- Opens and shuts a small vent valve for photoresist; an air piston lifts it and a spring returns it.
- Datum: the seat, a 2.3 mm round edge in stainless steel. Heights are along the stem, with the valve shut.
- Guides: two 5 mm bores. The one from 5 to 26.4 mm keeps resist in; the one from 30 to 34.4 mm keeps pilot air in. The space between them is vented.
- Seals: one O-ring 3.3 x 1 for each bore, carried by the stem.
- Piston: its underside is at 35.5 mm. It has a blind M3 thread, 5.8 mm deep.
- Motion and load: 1.2 mm of lift; 52 N from the spring when shut, against resist at up to 8 bar under the seat.
- The open valve shouldn't throttle the 2.3 mm passage.
- Meets PGMEA and ethyl lactate at 15 to 35 °C. 300 a year.

The tip has to seal on a bare steel edge, so the stem itself is the soft side. PEEK yields to the edge, is stiff enough for the spring's load and withstands the solvents.

A 90° cone grows from 1.3 mm to the full 4.9 mm and meets the edge where it is 2.3 mm across. Lifted 1.2 mm, it leaves a gap of π x (1.15 + 0.65) x 0.86 = 4.9 mm², more than the passage's 4.2 mm².

The O-ring grooves are centred at 9 and 31.5 mm, so each ring stays in its own bore over the whole lift. A leak past either one ends in the vented space. Their 3.3 mm root squeezes the cord by 15%. The spring loads the stem most where the cone meets the seat: 52 N / 4.2 mm² = 12 MPa, low for PEEK.

The stem is cut from ground rod, and only its ends and grooves are turned. The upper end is a 5 mm long M3 stud with a relief, so that the piston seats on the stem's shoulder.

CAD program (OpenSCAD, mm):

```openscad
// Stem, tip down. z = 0 is 2 mm above the seat, so heights from the seat are z + 2.

$fn = 96;

SMALL_PASSAGE = 2.3;
STEM_ROD = 4.9;
STEM_SEALS = [7, 29.5];
STEM_GROOVE = 3.3;
STEM_GROOVE_W = 1.4;
SEAT_Z = -2;
ACT_Z = 21;
ACT_BASE_L = 11;
ACT_GAP = 0.5;
ACT_PILOT_H = 1;
ACT_STUD = 5;
ACT_FLOOR = ACT_BASE_L + ACT_PILOT_H;
ACT_PISTON_Z = ACT_Z + ACT_FLOOR + ACT_GAP;

// Revolves an outline of [diameter, z] about z.
module turned(points) {
    rotate_extrude()
        polygon([for (p = points) [p[0] / 2, p[1]]]);
}

module groove(d, z0, z1) {
    turned([[d, z0], [d + 12, z0], [d + 12, z1], [d, z1]]);
}

tip = SEAT_Z - 0.5;
d = STEM_ROD;

difference() {
    turned([
        [0, tip],
        [SMALL_PASSAGE - 1, tip],
        [d, tip + (d - SMALL_PASSAGE + 1) / 2],
        [d, ACT_PISTON_Z],
        // undercut at the foot of the stud
        [2.3, ACT_PISTON_Z],
        [2.3, ACT_PISTON_Z + 1],
        [3, ACT_PISTON_Z + 1],
        [3, ACT_PISTON_Z + ACT_STUD],
        [0, ACT_PISTON_Z + ACT_STUD]
    ]);
    for (z = STEM_SEALS)
        groove(STEM_GROOVE, z - STEM_GROOVE_W / 2, z + STEM_GROOVE_W / 2);
}
```
